Each side of a six-wheeled indoor robot has a rocker that carries a drive wheel and a castor. This part is the axis on which the rocker tilts by up to 8.5°.

- Two fixed cheeks, each 4 mm thick with a 12.03 mm bore, stand 58.6 mm apart.
- Between them the rocker turns on two plastic bushes of 12.04 mm bore, each 15 mm long, with their outer ends 29 mm from the middle.
- Worst load: the 72 kg robot tipped back onto its two rockers, 353 N each, centred 43 mm from the middle toward the tyre.
- The part goes in from one side and must come out again for service.
- The tyre's side passes 40 mm from the middle, so nothing may reach beyond 39 mm.
- Carpet dust and wet-mopped floors; no greasing. 4,000 a year.

The bushes want a smooth, round, rust-free surface, so I start from ground 12 mm bar in stainless 303. It needs no plating that would eat into the 0.03 mm fit. The lathe only cuts it to length, chamfers both ends by 0.5 mm and turns two grooves.

The grooves are 9 mm in diameter and 1.3 mm wide, for standard E-clips. They leave 67.2 mm between them, 0.6 mm more than the cheeks measure outside. Once the deck is off the base, and the clip on the tyre's side is off, the pin slides out inward. At 73.8 mm overall, each end stops 36.9 mm from the middle, clear of the tyre.

Strength is not the limit. The bushes' middles are 43 mm apart, so the offset load puts 353/2 + 353 x 43/43 = 530 N on the outer one. That acts 9.8 mm from the cheek's middle and bends the pin with at most 530 x 9.8/170 = 31 MPa. The bush sees 530/(12 x 15) = 3 MPa. Both leave room for knocks at sills.

CAD program (OpenSCAD, mm):

```openscad
// Rocker pin.

$fn = 96;
eps = 0.01;

PLATE_T = 4;
PIVOT_D = 12;
CARRIER_W = 56;
CLEVIS_GAP = CARRIER_W + 2.6;
ROCKER_PIN = [PIVOT_D, CLEVIS_GAP + 2 * PLATE_T + 0.6, 9, 1.3];  // diameter, grip, and the grooves' diameter and width for DIN 6799 clips
PIN_END = 2;
PIN_CHAMFER = 0.5;

// A length of ground bar with a clip's groove at each end.
module clip_pin(d, grip, groove_d, groove_w) {
    length = grip + 2 * (groove_w + PIN_END);
    difference() {
        hull() {
            cylinder(d = d, h = length - 2 * PIN_CHAMFER, center = true);
            cylinder(d = d - 2 * PIN_CHAMFER, h = length, center = true);
        }
        for (end = [0, 1])
            mirror([0, 0, end])
                translate([0, 0, grip / 2])
                    ring(2 * d, groove_d, groove_w);
    }
}

module ring(outside, bore, length) {
    difference() {
        cylinder(d = outside, h = length);
        translate([0, 0, -eps])
            cylinder(d = bore, h = length + 2 * eps);
    }
}

clip_pin(ROCKER_PIN[0], ROCKER_PIN[1], ROCKER_PIN[2], ROCKER_PIN[3]);
```
